This plate carries the six legs of a motion platform and is bolted to a dry hall's floor by six M16 anchors. Datum: centre and upper face.

- Leg joints: radius 525 mm, in three pairs centred on 90°, 210° and 330°, 184 mm apart. Each has a 74 mm foot, a 45.94 mm spigot 3 long, a 32 mm nut reaching 7.5 deep with a 20 mm stem to 8.5, and four M6 screws on a 58 mm circle, 45° to the radius, reaching 9.5 deep.
- Removable casters below: radius 527 mm, same three angles; 73 mm square plates, M6 screws on a 58 mm square, 15 deep.
- Cabinet plate on top: six M5 on a 420 mm circle from 0°, M4 earth at (205.6, −36), and 5 mm high screw heads beneath it at radius 135.

Each leg pushes or pulls up to 5.9 kN, 63 mm above the face, up to 30° from upright. Without casters, the underside must lie flat. 40 a year.

The joints need a stiff, flat plate with true seats, and weight low down steadies the platform. I take S235, 15.88 mm thick, plasma cut, with rim, seats and anchor holes then milled.

At 1,140 mm across, the rim covers the joint feet, which reach 562 mm from the centre, and the caster plates' corners at 565 mm.

The 46 mm joint pockets are 10 deep. That clears the stem by 1.5 mm and leaves 5.9 mm of floor. The screw holes are tapped right through, and the 15 mm caster screws still end inside the plate.

A 400 mm opening swallows the screw heads under the cabinet plate, so that plate lies flat on the base, and the heads stay 10.9 mm above the floor. It also saves 16 kg, and leaves 7.5 mm of steel beside the M5 holes.

The anchor holes are 17.5 mm with 32 mm counterbores. They lie at radius 502 mm, in pairs between the leg pairs, where a spanner reaches them.

The model, in CadQuery:

```python
"""Base plate. z = 0 is its underside; the upper face, the brief's datum, lies at z = BASE_T."""

import math
import cadquery as cq

LEAD_IN, EDGE = 0.5, 1  # chamfers on fits, and on edges that hands meet
CASTER_R = 527
CASTER_HOLES = 58
BASE_D, BASE_T = 1140, 15.88
BASE_OPENING = 400  # takes the screw heads under the cabinet plate, so that it lies flat on the base
ANCHOR_R, ANCHOR_HALF, ANCHOR_D, ANCHOR_BORE, ANCHOR_DEPTH = 502, 129, 17.5, 32, 7  # for M16 anchors
FOOT_R, FOOT_HALF = 525, 92  # circle of the lower joints, half the gap in a pair
HEAD_PAIRS = (270, 30, 150)
FOOT_PAIRS = (210, 330, 90)
SEAT_SCREWS = 58
SPIGOT_D = 46
SEAT_POCKET = 10
FRONT_WALL = 30
TRAY_SCREW_CIRCLE = 420
BASE_EARTH_AT = (160, -134)


def polar(r, degrees):
    return r * math.cos(math.radians(degrees)), r * math.sin(math.radians(degrees))


def circle_of(d, count=4, start=45, centre=(0, 0)):
    return [(centre[0] + x, centre[1] + y) for x, y in (polar(d / 2, start + 360 * i / count) for i in range(count))]


def square_of(side, centre=(0, 0)):
    return [(centre[0] + i * side / 2, centre[1] + j * side / 2) for i, j in ((1, 1), (-1, 1), (-1, -1), (1, -1))]


def spun(points, degrees):
    c, s = polar(1, degrees)
    return [(x * c - y * s, x * s + y * c) for x, y in points]


FOOT_ANGLES = [pair + side * (60 - math.degrees(math.asin(FOOT_HALF / FOOT_R))) for pair in HEAD_PAIRS for side in (-1, 1)]
FEET = [polar(FOOT_R, a) for a in FOOT_ANGLES]
FOOT_SCREWS = [p for c, a in zip(FEET, FOOT_ANGLES) for p in circle_of(SEAT_SCREWS, 4, a + 45, c)]
ANCHORS = [p for a in HEAD_PAIRS for p in spun([(math.sqrt(ANCHOR_R**2 - ANCHOR_HALF**2), s * ANCHOR_HALF) for s in (-1, 1)], a)]
CASTER_SCREWS = [p for a in FOOT_PAIRS for p in spun(square_of(CASTER_HOLES, (CASTER_R, 0)), a)]
TRAY_SCREWS = circle_of(TRAY_SCREW_CIRCLE, 6, 30)


result = (
    cq.Workplane("XY")
    .circle(BASE_D / 2)
    .extrude(BASE_T)
    .faces(">Z")
    .chamfer(EDGE)
    .faces(">Z")
    .workplane()
    .hole(BASE_OPENING)
    .pushPoints(ANCHORS)
    .cboreHole(ANCHOR_D, ANCHOR_BORE, ANCHOR_DEPTH)
    .pushPoints(FEET)
    .hole(SPIGOT_D, SEAT_POCKET)  # locates the seat
    .faces(">Z")
    .edges()
    .filter(lambda e: abs(e.radius() - SPIGOT_D / 2) < 1e-4)
    .chamfer(LEAD_IN)
    .faces(">Z")
    .workplane()
    .pushPoints(FOOT_SCREWS + CASTER_SCREWS)
    .hole(6)
    .pushPoints(spun(TRAY_SCREWS, FRONT_WALL))
    .hole(5)
    .pushPoints(spun([BASE_EARTH_AT], FRONT_WALL))
    .hole(4)  # earth screw
)
```
